- Keeps an 11 kg battery down on a steel shelf while the machine bumps over door sills.
- Datum: the shelf's surface under the battery's middle.
- Battery: 240 mm wide, 138 mm high, 175 mm long. Terminals stick out of both sides, 63 mm behind the middle.
- A foam pad, 3 mm thick, 40 mm wide and 220 mm long, lies across the top and should be lightly squeezed.
- Shelf: one M5 thread on each side, 139 mm from the datum.
- Room: frame walls 165 mm either side; a cover plate 151 mm above the shelf.
- Load: 110 N upward, the battery's own weight at 1 g.
- The battery is exchanged a few times in the machine's life. 400 machines a year.

A steel hoop over the middle does the job with two screws. It is cut by laser from 2 mm mild steel, bent four times and zinc plated.

The top's underside is 140 mm above the shelf, 2 mm over the battery, so the 3 mm pad is squeezed by a third and takes up the battery's tolerance. The legs leave 2 mm on each side for the same reason. The feet turn outward under the screws and end 149 mm from the middle, clear of the walls.

At 40 mm wide the strap matches the pad and stays well away from the terminals. If the top is taken as a simple beam, 110 N × 246 / 8 = 3,380 N mm on 26.7 mm³ gives 127 MPa. The steel yields at 235.

The part in build123d (millimetres):

```python
"""Battery strap."""

import functools
from build123d import *

CLEAR = {3: 3.4, 4: 4.5, 5: 5.5, 6: 6.6, 8: 9}  # clearance holes, ISO 273 medium
BATTERY_X, BATTERY_W, BATTERY_H, STRAP_W, STRAP_T = (-137, 38), 240, 138, 40, 2
CUT = Mode.SUBTRACT


def grid(xs, ys):
    return [(x, y) for x in xs for y in ys]


def both(value, middle=0):
    return middle - value, middle + value


def at_x(x):
    """Sketches here read (y, z) and grow toward +x."""
    return Plane.YZ.offset(x)


def outline(plane, points):
    """A polygon; a third number rounds that corner."""
    area = sum(a[0] * b[1] - b[0] * a[1] for a, b in zip(points, [*points[1:], points[0]]))
    with BuildSketch(plane) as sketch:
        Polygon(*[p[:2] for p in points[:: 1 if area > 0 else -1]], align=None)
        for p in points:
            if len(p) > 2 and p[2] > 0:
                fillet(sketch.vertices().sort_by_distance((p[0], p[1], 0))[0], p[2])
    return sketch.sketch


def boss(plane, d, height, at=((0, 0),), mode=Mode.ADD):
    with BuildSketch(plane) as sketch:
        with Locations(*at):
            Circle(d / 2)
    extrude(sketch.sketch, amount=height, dir=plane.z_dir, mode=mode)


def holes(plane, d, depth, at=((0, 0),)):
    boss(plane, d, depth, at, CUT)


def folded(plane, line, thickness, radius, length, mode=Mode.ADD):
    """Sheet along a middle line with corners, bent to the inside radius, and extruded to its length."""
    points = [Vector(*p) for p in line]
    ways = [(b - a).normalized() for a, b in zip(points, points[1:])]
    left, right = [], []
    for p, before, after in zip(points, [ways[0], *ways], [*ways, ways[-1]]):
        across = Vector(-before.Y - after.Y, before.X + after.X) * (thickness / 2 / (1 + before.dot(after)))
        turn = before.cross(after).Z
        radii = (0, 0) if abs(turn) < 1e-9 else (radius, radius + thickness)[:: 1 if turn > 0 else -1]
        left.append(((p + across).X, (p + across).Y, radii[0]))
        right.append(((p - across).X, (p - across).Y, radii[1]))
    extrude(outline(plane, right + left[::-1]), amount=length, dir=plane.z_dir, mode=mode)


STRAP_X = sum(BATTERY_X) / 2
STRAP_SCREWS = grid((STRAP_X,), both(BATTERY_W / 2 + 19))


@functools.cache
def make_battery_strap():
    leg, foot, top = BATTERY_W / 2 + STRAP_T + 1, STRAP_T / 2, BATTERY_H + 2 + STRAP_T / 2
    half = [(leg, top), (leg, foot), (leg + 26, foot)]
    with BuildPart() as strap:
        folded(at_x(-STRAP_W / 2), [(-y, z) for y, z in half[::-1]] + half, STRAP_T, STRAP_T, STRAP_W)
        holes(Plane.XY, CLEAR[5], STRAP_T, [(0, y) for _, y in STRAP_SCREWS])
    return strap.part


result = make_battery_strap()
```
